- Gas chamber holding two piezo benders over two adjustable nozzles.
- Datum: x 0 at its middle, y 0 at the housing's middle, z 0 on the plate below.
- Plate: ducts at y 0.4, x ±15.1 (supply) and −24.3 (return); screws 2.2 at (±34.5, 3.3), (±7, −6.7), feet at z 5.3.
- Nozzles: x ±15.1, z 8.3, from y −10; M3, then seals for bores of 5 and 5.6.
- Benders: underside y 5, 20 wide, clamped over 7 at z 56.3, screws ±7.2 from centre. Contact pins, diameter 1, ±2.54 from centre, pass to the board at y −5.5.
- Board screws: x ±34.5, z 20.3 and 51.3.
- Lid: permanent gas-tight joint at y 6, outline 62.4 wide, 65.9 high.
- Nozzle-to-bender drift: under 0.18 mm.
- Chamber 7 bar, burst 21; 5 to 50 °C; 20,000 yearly.

The drift limit picks the material. PBT-GF30 takes up hardly any water, so nozzle and bender keep their distance. It also moulds and welds well.

At 21 bar the lid is pushed off with about 3,000 mm² × 2.1 MPa = 6.3 kN. The rim is 4.4 mm thick and offers a 3.6 mm weld land. Two spines, 2.5 wide and 43.5 long, stand between the benders and take the lid's middle. Together they give about 1,050 mm², so the weld averages 6 MPa; peaks will be higher and need a burst test. A rebate inside the rim catches the flash. The program draws the body as welded, so a mould cut from it would leave nothing to melt: the mould must leave out the flash and make rim and spines 0.5 mm higher, to y 6.5.

The floor is 2.5 mm with five cross ribs. Two ledges, cored from behind, carry the benders' roots, and each contact pin has a seat there for an O-ring under its head. The nozzle bores step from M3 to 5 and 5.6 mm, so that no O-ring rubs over the supply duct on its way in. Their threads are drilled and tapped after moulding.

CAD program (CadQuery, mm):

```python
"""Valve body, drawn as welded, with its flash. The supply ends at the two seats; the chamber round the benders is on the outlet side.
As moulded, it has no flash, and rim and spines stand MELT higher, at y 6.5; the weld melts this stock down until a tongue on the lid
lands on the floor's ribs, at y 4. Here the part's middle is at x 13, and the top of the plate below at z 22.7"""

import cadquery as cq

BASE_TOP = 18.5
PLATE_TOP = 22.7
WALL = 2.5
DRAFT = 0.5
BOSS_D, PILOT_D, CLEAR_D = 5, 1.8, 2.5  # for thread-forming screws of 2.2
VALVE_X, VALVE_W, VALVE_TOP, VALVE_R = 13, 62.4, 88.6, 6.5
VALVE_BACK = -3.5
VALVE_PARTING = 0.5
WELD_Y = 6
VALVE_RIBS = range(40, 73, 8)
VALVE_RIM, WELD_LAND, MELT, SPINE_PITCH, SPINE_Z = 4.4, 3.6, 0.5, 5.4, (32, 75.5)
TRAP = (4.9, 7.2)
RIB_TOP = 4
STAGES_X = (VALVE_X + 15.1, VALVE_X - 15.1)
SEAT_Z = 31
ROOT_Z = 79
BENDER_Y = 5
BENDER_W = 20
FLOOR_Y = VALVE_BACK + WALL
BOSS_TOP = BENDER_Y - 1.1
CLAMP_W = 7
CLAMP_PITCH = 14.4
NOZZLE_Y = -10
NOZZLE_BOSS = (8, 9.4)
NOZZLE_THREAD = 3
TAPPED = 5.9
OUTER_BORE = 5
OUTER_SEAL = 7.8
INNER_BORE = 5.6
DUCT_Y, FEED_D, RETURN_X, RETURN_D, RETURN_TOP = 0.4, 2.2, -11.3, 4.4, 28.6  # a feed under each nozzle, one return from the chamber
PIN_D = 1
PIN_HEAD = (3, 0.5)
PIN_PITCH = 5.08
PIN_SEAT_D, PIN_SEAT, WELL, WELL_FLOOR = 3.4, 0.8, (8.6, 3), 1  # seats for O-rings 1 x 1, and coring behind them
LUGS_X, FOOT_Y, FOOT_Z, FOOT_TOP = (VALVE_X - 34.5, VALVE_X + 34.5), 3.3, 28, 32
HEEL_X, HEEL_Y = (VALVE_X - 7, VALVE_X + 7), -6.7
SEATS = [(x, SEAT_Z) for x in STAGES_X]
DUCTS = [(x, DUCT_Y) for x in (*STAGES_X, RETURN_X)]
PINS = [(x + s * PIN_PITCH / 2, ROOT_Z) for x in STAGES_X for s in (-1, 1)]
CLAMP_SCREWS = [(x + s * CLAMP_PITCH / 2, ROOT_Z) for x in STAGES_X for s in (-1, 1)]
FEET = [(x, FOOT_Y) for x in LUGS_X] + [(x, HEEL_Y) for x in HEEL_X]
BOARD_Y = -5.5
BOARD_SCREWS = [(x, z) for x in LUGS_X for z in (43, 74)]


def across(axis, at):
    if axis == "y":
        return cq.Workplane("XZ", origin=(0, at, 0))
    return cq.Workplane("XY", origin=(0, 0, at))


def span(middle, size):
    return middle - size / 2, middle + size / 2


def draw(sketch, start, end, draft=DRAFT):
    """Extrudes a sketch along y; it narrows from start to end."""
    return across("y", start).placeSketch(sketch).extrude(start - end, taper=draft)


def block(start, end, u, v, r=0):
    """A rectangular pad or pocket between the limits u and v."""
    outline = cq.Sketch().push([(sum(u) / 2, sum(v) / 2)]).rect(abs(u[1] - u[0]), abs(v[1] - v[0])).reset()
    if r:
        outline = outline.vertices().fillet(r).reset()
    return draw(outline, start, end)


def rounds(axis, start, end, centres, d, draft=DRAFT):
    """Round bosses or bores."""
    amount = start - end if axis == "y" else end - start
    return across(axis, start).pushPoints(centres).circle(d / 2).extrude(amount, taper=draft)


def holes(axis, start, end, centres, d):
    return rounds(axis, start, end, centres, d, 0)


def arch(x, width, z, top_r):
    """An upright rectangle with rounded top corners."""
    outline = cq.Sketch().push([(x, sum(z) / 2)]).rect(width, z[1] - z[0]).reset()
    return outline.vertices(">Y").fillet(top_r).reset()


def valve_outline(inset=0, foot=None):
    return arch(VALVE_X, VALVE_W - 2 * inset, (foot or PLATE_TOP + inset, VALVE_TOP - inset), VALVE_R - inset)


def nozzle_bore(x, z):
    """Thread and two sealing bores, stepped so that no O-ring touches the duct on its way in from the chamber."""
    thread, outer, inner, top = NOZZLE_THREAD / 2, OUTER_BORE / 2, INNER_BORE / 2, BOSS_TOP - NOZZLE_Y
    profile = [(0, 0), (thread, 0), (thread, TAPPED), (outer, TAPPED), (outer, OUTER_SEAL + 0.9), (inner, OUTER_SEAL + 1.5),
               (inner, top - 0.5), (inner + 0.3, top), (0, top)]
    return cq.Workplane("XY", origin=(x, NOZZLE_Y, z)).polyline(profile).close().revolve(360, (0, 0, 0), (0, 1, 0))


inside = span(VALVE_X, VALVE_W - WALL)
body = draw(valve_outline(foot=BASE_TOP), VALVE_PARTING, VALVE_BACK)
body = body.union(draw(valve_outline(foot=BASE_TOP), VALVE_PARTING, WELD_Y))
body = body.edges("<Y").fillet(1.5)
body = body.cut(cq.Workplane("XY").box(200, 200, PLATE_TOP, centered=(True, True, False)))
body = body.cut(draw(valve_outline(VALVE_RIM), WELD_Y, FLOOR_Y))
body = body.edges().filter(lambda e: abs(e.Center().y - FLOOR_Y) < 0.005).fillet(1)
# A rebate traps the weld's flash; the spines are welded to the lid's waist; ribs stiffen the floor
body = body.cut(draw(valve_outline(WELD_LAND), WELD_Y, TRAP[0], 0))
for x in span(VALVE_X, SPINE_PITCH):
    body = body.union(block(FLOOR_Y, WELD_Y, span(x, WALL), SPINE_Z, r=0.8))
    body = body.union(block(WELD_Y, WELD_Y - WALL / 2, span(x, WALL + 2 * MELT), SPINE_Z, r=0.8))
# the rim's flash is drawn all in the trap
flash = draw(valve_outline(WELD_LAND), TRAP[0], TRAP[1] - 0.1, 0)
body = body.union(flash.cut(draw(valve_outline(VALVE_RIM), TRAP[0], TRAP[1] - 0.1, 0)))
for z in VALVE_RIBS:
    body = body.union(block(FLOOR_Y, RIB_TOP, inside, span(z, 2)))
for x in STAGES_X:  # the ledge under the bender's root, cored from behind
    body = body.union(block(FLOOR_Y, BENDER_Y, span(x, BENDER_W), span(ROOT_Z, CLAMP_W), r=1))
    body = body.cut(block(VALVE_BACK, WELL_FLOOR, span(x, WELL[0]), span(ROOT_Z, WELL[1]), r=1))
body = body.cut(holes("y", BENDER_Y, FLOOR_Y + 0.4, CLAMP_SCREWS, PILOT_D))
body = body.cut(holes("y", BENDER_Y, WELL_FLOOR, PINS, PIN_D + 0.1))
body = body.cut(holes("y", BENDER_Y, BENDER_Y - PIN_HEAD[1] - PIN_SEAT, PINS, PIN_SEAT_D))
# Nozzle bosses, feeds and return
body = body.union(rounds("y", VALVE_BACK, NOZZLE_Y, SEATS, NOZZLE_BOSS[0]))
body = body.union(rounds("y", FLOOR_Y, BOSS_TOP, SEATS, NOZZLE_BOSS[1]))
for x, z in SEATS:
    body = body.cut(nozzle_bore(x, z))
body = body.cut(rounds("z", PLATE_TOP, SEAT_Z, DUCTS[:2], FEED_D))
body = body.cut(rounds("z", PLATE_TOP, RETURN_TOP, DUCTS[2:], RETURN_D))
# Lugs for the main board; feet and heel for the middle plate
for x, z in BOARD_SCREWS:
    body = body.union(block(VALVE_PARTING, VALVE_BACK + 0.3, (x, inside[x > 0]), span(z, 3)))
body = body.union(rounds("y", VALVE_PARTING, BOARD_Y, BOARD_SCREWS, BOSS_D))
body = body.cut(holes("y", VALVE_PARTING, BOARD_Y, BOARD_SCREWS, PILOT_D))
for x, s in zip(LUGS_X, (-1, 1)):
    for y in (FLOOR_Y - 1, WELD_Y):
        body = body.union(block(VALVE_PARTING, y, (x + s * 3, inside[x > 0]), (FOOT_Z, FOOT_TOP)))
body = body.union(block(VALVE_BACK, HEEL_Y - 2.8, (HEEL_X[0] - 3, HEEL_X[1] + 3), (FOOT_Z, FOOT_TOP)))
body = body.cut(holes("z", FOOT_Z, FOOT_TOP, FEET, CLEAR_D))

result = body
```
